- The middle one of three nested shafts in a robot's forearm. It takes the wrist's tilt drive from a gear at the rear to a splined socket at the front.
- Datum: inner end of the socket's teeth. Socket: module 1, 47 teeth, 20° pressure angle, 0 to 34 mm, entered blind.
- Bearings round it: 50 x 65 from 54 to 61 mm, a sliding fit; 45 x 58 from 952 to 959 mm, tight.
- Bearings inside it for the inner shaft: 25 x 37 from 69 to 76 mm; 20 x 32 from 979 to 986 mm. The inner shaft is 26 mm across.
- Outer tube: 56 mm bore.
- Gear: shrunk on 45 mm with an 8 mm key, hub from 959 to 982 mm, held by a circlip.
- Torque 119 N m at peak, reversing; 1,135 rpm; a 75:1 reducer follows.
- 150 a year.

Between a 26 mm shaft and a 56 mm bore, the tube gets 30 mm inside and 52 mm outside: 2 mm of air on each side. At 119 N m it twists about 0.13°, which the reducer cuts to 0.002°. The 44 mm neck behind the splines, over a 38 mm bore, sees 16 MPa.

It is turned from quenched and tempered 42CrMo4, with hobbed splines and a milled keyseat. The neck lets the hob run out. A 5 mm taper finds the socket blind.

The front seat is 49.98 mm, so the tube slides into its bearing from behind. At the rear, a shoulder, the bearing, the gear's hub and a circlip stand in one row on 45 mm. The gear's shrink fit squeezes the small bearing seat under it, so that seat is bored 0.01 mm over its ring and becomes tight once the gear is on. Its bearing goes in afterwards.

CAD program (FreeCAD, mm):

```python
"""A5 tube. Its axis is z, and +z is to the rear. The brief's datum, where the tube's front end stands, is at z = -797."""

import math
import FreeCAD as App
import Part
from FreeCAD import Vector

UP = Vector(0, 0, 1)
EDGE = 0.5
BACKLASH = 0.04
TIGHT = 0.012
TAPER = math.tan(math.radians(20))  # of the lead-ins for lip seals and splines


def polar(radius, angle):
    return radius * math.cos(math.radians(angle)), radius * math.sin(math.radians(angle))


def spun(section):
    """The solid of an (r, z) section."""
    # drawn on the -x side, so that the seam falls in a tooth gap
    points = [Vector(-r, 0, z) for r, z in section]
    return Part.Face(Part.makePolygon(points + points[:1])).revolve(Vector(0, 0, 0), UP, 360)


def side(start, steps, way, tapers=()):
    """The (r, z) corners of the outside (way 1) or the bore (way -1), each free edge chamfered.
    steps: (diameter, z where it ends); tapers: (z of an edge, length of its lead-in)."""
    corners, z = [], start
    edges = {at: (TAPER * length, length) for at, length in tapers}
    for k, (d, to) in enumerate(steps):
        r, first, last = d / 2, edges.get(z, (EDGE, EDGE)), edges.get(to, (EDGE, EDGE))
        rise = [way * (d - steps[j][0]) / 2 if 0 <= j < len(steps) else 2 * EDGE for j in (k - 1, k + 1)]
        corners += [(r - way * first[0], z), (r, z + first[1])] if rise[0] > 1.5 * EDGE else [(r, z)]
        corners += [(r, to - last[1]), (r - way * last[0], to)] if rise[1] > 1.5 * EDGE else [(r, to)]
        z = to
    return corners


def key_seat(d, width, length, z, height, depth):
    """The solid of a parallel key on the +x side of a shaft of diameter d, its middle at z."""
    floor, r, straight = d / 2 - depth, width / 2, (length - width) / 2
    a, b = Vector(floor, -r, z - straight), Vector(floor, -r, z + straight)
    c, e = Vector(floor, r, z + straight), Vector(floor, r, z - straight)
    slot = Part.Wire([
        Part.LineSegment(a, b).toShape(),
        Part.Arc(b, Vector(floor, 0, z + length / 2), c).toShape(),
        Part.LineSegment(c, e).toShape(),
        Part.Arc(e, Vector(floor, 0, z - length / 2), a).toShape(),
    ])
    return Part.Face(slot).extrude(Vector(height, 0, 0))


def half(r, module, count):
    """Half a tooth's angle at that radius, without backlash."""
    pressure, involute = math.radians(20), lambda a: math.tan(a) - a
    base = module * count / 2 * math.cos(pressure)
    return math.degrees(math.pi / 2 / count + involute(pressure) - involute(math.acos(min(base / r, 1))))


def flank(module, count):
    """(radius, half the tooth's angle) from the root to past the tip."""
    pitch = module * count / 2
    radii = [pitch + module * 2.5 * (k / 6 - 0.5) for k in range(7)]
    return [(r, half(r, module, count) - math.degrees(BACKLASH / 2 / pitch)) for r in radii]


def tooth_gaps(module, count, start, end):
    """The gaps between involute teeth of 20 degrees from z = start to end, one of the teeth centred on +x."""
    step, points = 360 / count, flank(module, count)
    near = [Vector(*polar(r, angle), start) for r, angle in points]
    far = [Vector(*polar(r, step - angle), start) for r, angle in reversed(points)]
    near_curve, far_curve = Part.BSplineCurve(), Part.BSplineCurve()
    near_curve.interpolate(near)
    far_curve.interpolate(far)
    gap = Part.Wire([
        near_curve.toShape(),
        Part.LineSegment(near[-1], far[0]).toShape(),
        far_curve.toShape(),
        Part.LineSegment(far[-1], near[0]).toShape(),
    ])
    cutter = Part.Face(gap).extrude(Vector(0, 0, end - start))
    return [cutter.rotated(Vector(0, 0, 0), UP, k * step) for k in range(count)]


MODULE, COUNT, SPLINE_START, SPLINE_END = 1, 47, -797, -767
TIP = MODULE * (COUNT + 2)
NECK = math.floor(MODULE * (COUNT - 2.5) - 0.2)  # the shaft's diameter where the cutter runs out
A5_FRONT_X, A5_REAR_X, A6_FRONT_X, A6_REAR_X = -743, 155, -728, 182  # where the bearings of this tube (A5) and of the inner shaft (A6) begin
CLOSURE = 0.022

outside = [(TIP, -755), (49.98, A5_FRONT_X + 10), (52, A5_REAR_X), (45 + TIGHT, A6_REAR_X + 7)]
inside = [(38, A6_FRONT_X), (37 - TIGHT, A6_FRONT_X + 7), (30, A6_REAR_X), (32 - TIGHT + CLOSURE, A6_REAR_X + 7)]
grooves = [(42.5, 185, 1.85), (NECK, SPLINE_END, 12)]  # diameter, z, width

tube = spun(side(SPLINE_START, outside, 1, [(SPLINE_START, 5)]) + side(SPLINE_START, inside, -1)[::-1])
for d, z, width in grooves:
    tube = tube.cut(spun([(d / 2, z), (d, z), (d, z + width), (d / 2, z + width)]))

# DIN 6885 key, 8 wide: 7 high, 4 deep in the shaft
tube = tube.cut(key_seat(45, 8, 22, 173.5, 7, 4))

result = tube.cut(tooth_gaps(MODULE, COUNT, SPLINE_START, SPLINE_END))
Part.show(result)
```
